We need a soft wiper for the sweeping roller of a robot vacuum. Two sit opposite each other, and each strikes the hard floor once a turn at 1,400 rpm.

All sizes are in mm from the roller's axis and its mid-length. The core has a slot for each wiper, 0.9 high and 137.6 long, from radius 5.3 out to the core's surface at 14. Three pegs, 2.9 in diameter, cross the slot at radius 9, at −55, 0 and 55. The floor is 21 from the axis at the normal height of the roller's housing, which floats: its weight can press the roller up to 1.6 closer to the floor. The chamber round the roller has a radius of 22. Two guard bars, 1.6 wide, cross below the roller at ±28.7 and come within 15 of the axis. The roller can shift up to 1 endways.

Expect dust, grit and hair. Yearly need: 120,000.

Everything this wiper needs lies in one flat outline, so it is die cut from silicone sheet, which bends on every turn and springs back.

The sheet is 1.0 mm thick, so the 0.9 mm slot pinches it. Three 3.0 mm holes fit over the pegs and hold it against being flung out. It is 137.4 mm long, 0.1 mm clear of the slot at each end, and starts at radius 5.5 mm, 0.2 mm clear of its root.

The tip is at 21 mm, where it just meets the floor at the housing's normal height and stays 1 mm inside the chamber. That leaves 7 mm free to bend beyond the core, which takes up the 1.6 mm by which the housing's weight can press the tip onto the floor.

Two notches let the guard bars pass. They are 4 mm wide, or 1.2 mm clear on each side, which covers the 1 mm end shift. They run down to radius 14.3 mm, 0.7 mm clear of the bars.

The part in CadQuery (millimetres):

```python
"""Blade."""

import cadquery as cq

SIDES = (1, -1)  # left, right
ROLLER_R = 21
CORE_R = 14
ROLLER_HALF = 74
BLADE_PEGS = [(x, 9) for x in (-55, 0, 55)]
BAR_X = 28.7
SOCKET_DEPTH = 5
BLADE_HALF, BLADE_ROOT = ROLLER_HALF - SOCKET_DEPTH - 0.3, 5.5

notches = (
    cq.Workplane("XY")
    .pushPoints([(s * BAR_X, ROLLER_R) for s in SIDES])
    .rect(4, 2 * (ROLLER_R - CORE_R - 0.3))
    .extrude(1)
    .edges("|Z")
    .fillet(0.5)
)
peg_holes = cq.Workplane("XY").pushPoints(BLADE_PEGS).circle(1.5).extrude(1)

blade = (
    cq.Workplane("XY", origin=(0, BLADE_ROOT, 0))
    .box(2 * BLADE_HALF, ROLLER_R - BLADE_ROOT, 1, centered=(True, False, False))
    .edges("|Z")
    .fillet(0.5)
    .cut(notches)
    .cut(peg_holes)
)

result = blade
```
